The thumb of a cable-closed prosthetic hand has two joints, and this link lies between them. Datum: the base axis; the tip's axis is parallel at x −31 mm. Angles at each joint start along this link and run toward the palm side.

- Palm fork: slot 12.6 mm, cheek radius 12.5, bearing radius 5.8, room behind to radius 18.6, ledge at 175°, 45° of swing to a face at 97°. Horns stand 2 mm in from both walls, to 60° past the ledge.
- Tip fork: slot 8.1 mm, radii 8.5, 5.8 and 9.6, ledge at 140°, 60° of swing. It has no horns, so its cheeks need support here.
- Fins under the tip's pad, 6.9 mm wide, swing from 70° to 10°.
- Rubber bars, 6.5 × 3 mm, at −64° and −27°; wind them 26° and 22°.
- Tendon: 0.8 mm, 75 N, from radius 11 at the palm to radius 7.2, 110° in the tip.
- 100 a year, scaled individually.

With a fork at either end, the link becomes two tongues joined by a short body. The base tongue is 12 mm wide and the tip's 7.5 mm, each with 0.3 mm of play a side and a hub of 5.5 mm radius. Printing in PLA on the back keeps the layers along the link.

The tip joint sets the special features. Two lands, 2.5 mm wide, stand beside the tongue at 8.8 mm radius. They cut the gap round the cheeks from 0.6 to 0.3 mm there, so the cheeks bear on them in place of horns. A groove as wide as the tongue lets the pad's fins swing in as the thumb closes.

The tendon's channel leaves at a radius of 20 mm, 27° from the link. Seen from there, the line to the tip's own mouth passes only about 7 mm from the axis at mid-swing. The bar seats are turned 26° and 22° to give the preload.

The model, in CadQuery:

```python
"""Thumb segment."""

from math import cos, degrees, hypot, radians, sin, tan
import cadquery as cq

SEAM = 0.6  # round the cheeks and the tongue's lip
SIDE_PLAY = 0.3  # beside the tongue
HUB_R, HUB_PLAY = 5.5, 0.3  # the play is under SEAM, so that at the base the tendon's pull bears on the small, greased hub and the cheeks don't drag; at the tip the cheeks bear on the lands
CRADLE, HORN_W, HORN_H = 60, 2, 5.5  # a horn on each cheek carries the hub's bearing so many degrees past the ledge, beyond the line of the tendon's pull
STOP_PLAY = 0.1  # under the lip, for the steps of the layers
BAR_W, BAR_H, KEY_L = 6.5, 3, 2.2
BAR_PLAY = 0.2
WINDOW = (BAR_W + BAR_PLAY, BAR_H + BAR_PLAY)  # the soaped bar slides through
LEAD_IN = 0.4


class Joint:
    """Angles run from the tongue's own link toward the palm side."""
    cheek: float  # radius of the fork's cheeks
    lip: float  # radius of the tongue's end
    at: tuple  # x and z of the axis in the digit
    link: int  # the way along x in which the tongue's link lies
    tongue: float
    window: float
    back: float  # where the link's shoulders end on the back of the hand
    shoulder: float  # where they end on the palm side; the fork begins one swing further on
    ledge: float  # where the lip lands when the digit is open
    waist: float  # the bar's width beside the seat
    preload: float  # the seat is turned against the windows, so that the bar holds the digit open against its weight even after the rubber has set


class Base(Joint):
    cheek, lip, at, link = 12.5, 18, (0, 0), -1
    tongue, window, back, shoulder, ledge = 12, -64, -75, 52, 175
    waist, preload = 5, 26
    cord = 11  # radius at which the tendon leaves each piece


class Tip(Joint):
    cheek, lip, at, link = 8.5, 9, (-31, 0), 1
    tongue, window, back, shoulder, ledge = 7.5, -27, -90, 68, 140
    waist, preload = 4, 22
    swing = 60


# control sections of the skin: x and z on the back, x and z on the pad, width
ROWS = (
    (20, 12, 20, -17, 26), (9, 15, 9, -17, 26), (-1, 14, -2, -16, 25), (-9, 11, -8, -15, 22), (-19, 8, -16, -15, 19), (-30, 7, -25, -14, 19),
    (-35, 3, -27, -15, 22), (-39, -2, -29, -19, 25), (-47, -7, -37, -23, 23), (-57, -12, -48, -24, 20), (-59, -15, -54, -22, 12))
FULL = 1.12  # 1 makes the sections ellipses
LAND, LAND_W = (-25, 45), 2.5
THUMB_MOUTH = (20, 27)
CHANNEL_D = 2
MOUTH_R, MOUTH_TURN = 5, 35  # each channel ends in a trumpet
FAN = 5


def faired(cage, t):
    """The section at t along a cubic B-spline through a cage of control sections."""
    spans = len(cage) - 3
    k = min(int(t), spans - 1)
    knot = lambda i: min(max(i, 0), spans)
    rings = cage[k:k + 4]
    for step in (1, 2, 3):
        shares = [(t - knot(k + i + step - 3)) / (knot(k + i + 1) - knot(k + i + step - 3)) for i in range(4 - step)]
        rings = [[p + (q - p) * s for p, q in zip(a, b)] for a, b, s in zip(rings, rings[1:], shares)]
    return rings[0]


def sections(cage, short=0.0, count=60, fine=300):
    """Sections at even steps, since a loft through uneven ones bulges."""
    step = (len(cage) - 3 - short) / fine
    rings = [faired(cage, i * step) for i in range(fine + 1)]
    run = [0.0]
    for a, b in zip(rings, rings[1:]):
        run.append(run[-1] + sum((q - p).Length for p, q in zip(a, b)))
    even = []
    for k in range(count):
        s = run[-1] * k / (count - 1)
        i = sum(r <= s for r in run[1:fine])
        even.append(faired(cage, (i + (s - run[i]) / (run[i + 1] - run[i])) * step))
    return even


def ring_wire(ring):
    """A closed, uniform cubic B-spline round eight control points, in four edges."""
    edges = []
    for k in (0, 2, 4, 6):
        p = (ring * 2)[k:k + 5]
        points = [(p[i] + p[i + 1] * 4 + p[i + 2]) * (1 / 6) for i in range(3)]
        tangents = [(p[2] - p[0]) * 0.5, (p[4] - p[2]) * 0.5]
        edges.append(cq.Edge.makeSpline(points, tangents=tangents, parameters=[0.0, 1.0, 2.0], scale=False))
    return cq.Wire.assembleEdges(edges)


def digit_skin(rows, full, grow=0.0):
    """A whole finger or thumb, closed by a dome."""
    size = 6 / (4 + 2 * full * cos(radians(45)))
    cage = []
    for xb, zb, xp, zp, width in rows:
        centre = cq.Vector(xb + xp, 0, zb + zp) * 0.5
        up = cq.Vector(xb - xp, 0, zb - zp) * 0.5
        up, across = up + up.normalized() * grow, cq.Vector(0, width / 2 + grow, 0)
        cage.append([centre + (across * cos(radians(a)) + up * sin(radians(a))) * (size * (full if a % 90 else 1)) for a in range(315, -45, -45)])
    cage.append([centre + (p - centre) * 0.02 for p in cage[-1]])
    return cq.Workplane(obj=cq.Solid.makeLoft([ring_wire(ring) for ring in sections(cage, short=0.04)]))


def joint_plane(joint, offset=0, angle=0):
    """Square to the axis, with x toward the tongue's link and y toward the palm side."""
    plane = cq.Plane((joint.at[0], 0, joint.at[1]), (joint.link, 0, 0), (0, joint.link, 0))
    return cq.Workplane(plane).transformed(rotate=(0, 0, angle), offset=(0, 0, offset))


def polar(radius, angle):
    return radius * cos(radians(angle)), radius * sin(radians(angle))


def fan(workplane, radius, start, end):
    return (
        workplane.moveTo(0, 0)
        .lineTo(*polar(radius, start))
        .threePointArc(polar(radius, (start + end) / 2), polar(radius, end))
        .close()
    )


def discs(joint, radius, gap, width=40):
    """One each side of the tongue."""
    return joint_plane(joint, gap / 2).circle(radius).extrude((width - gap) / 2).mirror("XZ", union=True)


def horn_pockets(joint):
    """Pockets in the tongue for the horns, from the ledge round the hub."""
    inside, depth = joint.tongue / 2 - HORN_W, HORN_W + 2 * SIDE_PLAY
    sector = fan(joint_plane(joint, inside, joint.ledge), 2 * joint.lip, -2, CRADLE + degrees(SIDE_PLAY / HUB_R)).extrude(depth)
    return (
        joint_plane(joint, inside, joint.ledge)
        .rect(2 * (joint.lip + 2 * SEAM), 2 * (HORN_H + SIDE_PLAY))
        .extrude(depth)
        .intersect(sector)
        .cut(joint_plane(joint, inside).circle(HUB_R).extrude(depth))
        .mirror("XZ", union=True)
    )


def seat(joint):
    """The bar's way through a tongue: from each side a helical lead turns its keys from the window's angle to the seat's."""
    side, turned = joint.tongue / 2 + SIDE_PLAY, joint.window + joint.preload
    wide = [size + LEAD_IN for size in WINDOW]
    wires = [
        joint_plane(joint, y, angle).rect(*size).val()
        for y, size, angle in ((-side, wide, joint.window), (-KEY_L / 2, WINDOW, turned), (KEY_L / 2, WINDOW, turned), (side, wide, joint.window))
    ]
    twist_bore = (
        joint_plane(joint, KEY_L / 2)
        .circle(hypot(joint.waist, BAR_H) / 2 + BAR_PLAY)
        .extrude(side - KEY_L / 2)
        .mirror("XZ", union=True)
    )
    return cq.Workplane(obj=cq.Solid.makeLoft(wires, True)).union(twist_bore)


def tongue_waste(joint, reach=110, width=40):
    """All that a link loses round a joint: what is left is its tongue."""
    tongue = (
        fan(joint_plane(joint), joint.lip, joint.ledge + degrees(STOP_PLAY / joint.lip), joint.back + 360)
        .extrude(joint.tongue / 2, both=True)
        .union(joint_plane(joint).circle(HUB_R).extrude(joint.tongue / 2, both=True))
    )
    return (
        fan(joint_plane(joint), reach, joint.shoulder, joint.back + 360)
        .extrude(width / 2, both=True)
        .cut(tongue)
        .union(discs(joint, joint.cheek + SEAM, joint.tongue))
    )


def trumpet(at, toward, throat, length=LEAD_IN, past=2):
    """A rounded mouth, over which the cord turns; behind its throat it widens again."""
    depth, rim = MOUTH_R * sin(radians(MOUTH_TURN)), throat + MOUTH_R * (1 - cos(radians(MOUTH_TURN)))
    half = radians(MOUTH_TURN / 2)
    bell = (
        cq.Workplane("XZ")
        .moveTo(throat, -depth)
        .threePointArc((throat + MOUTH_R * (1 - cos(half)), MOUTH_R * sin(half) - depth), (rim, 0))
        .lineTo(rim, past)
        .lineTo(0, past)
        .lineTo(0, -depth - length)
        .lineTo(throat + length * tan(radians(FAN)), -depth - length)
        .close()
        .revolve(360, (0, 0), (0, 1))
    )
    return cq.Workplane(obj=bell.val().moved(cq.Location(cq.Plane(at, normal=toward))))


def channel(start, end, past=1.5):
    """A cord's channel, with a trumpet at each mouth."""
    toward = (end - start).normalized()
    return (
        cq.Workplane(cq.Plane(start - toward * past, normal=toward))
        .circle(CHANNEL_D / 2)
        .extrude((end - start).Length + 2 * past)
        .union(trumpet(start, toward * -1, CHANNEL_D / 2 - 0.1))
        .union(trumpet(end, toward, CHANNEL_D / 2 - 0.1))
    )


# a tongue at each end, and the tendon's channel from one to the other
segment = digit_skin(ROWS, FULL)
segment = segment.cut(tongue_waste(Base).union(horn_pockets(Base))).cut(seat(Base))
segment = segment.cut(tongue_waste(Tip)).cut(seat(Tip))
segment = segment.cut(channel(
    joint_plane(Base).plane.toWorldCoords(polar(Base.cord, Base.shoulder)),
    joint_plane(Tip).plane.toWorldCoords(polar(*THUMB_MOUTH)),
))

# the thumb's skin, with play, turned through the joint's whole swing
swung_thumb = digit_skin(ROWS, FULL, SIDE_PLAY).rotate((Tip.at[0], 0, Tip.at[1]), (Tip.at[0], 1, Tip.at[1]), -Tip.swing)
groove = (  # takes the pad's fins
    fan(joint_plane(Tip), 30, Tip.shoulder - Tip.swing, Tip.shoulder + 1)
    .extrude(Tip.tongue / 2, both=True)
    .cut(joint_plane(Tip).circle(HUB_R).extrude(Tip.tongue / 2, both=True))
    .intersect(swung_thumb)
)
lands = (
    fan(joint_plane(Tip, Tip.tongue / 2), Tip.cheek + 2 * SEAM, *LAND)
    .extrude(LAND_W)
    .cut(joint_plane(Tip, Tip.tongue / 2).circle(Tip.cheek + HUB_PLAY).extrude(LAND_W))
    .mirror("XZ", union=True)
)

result = segment.cut(groove).union(lands)
```
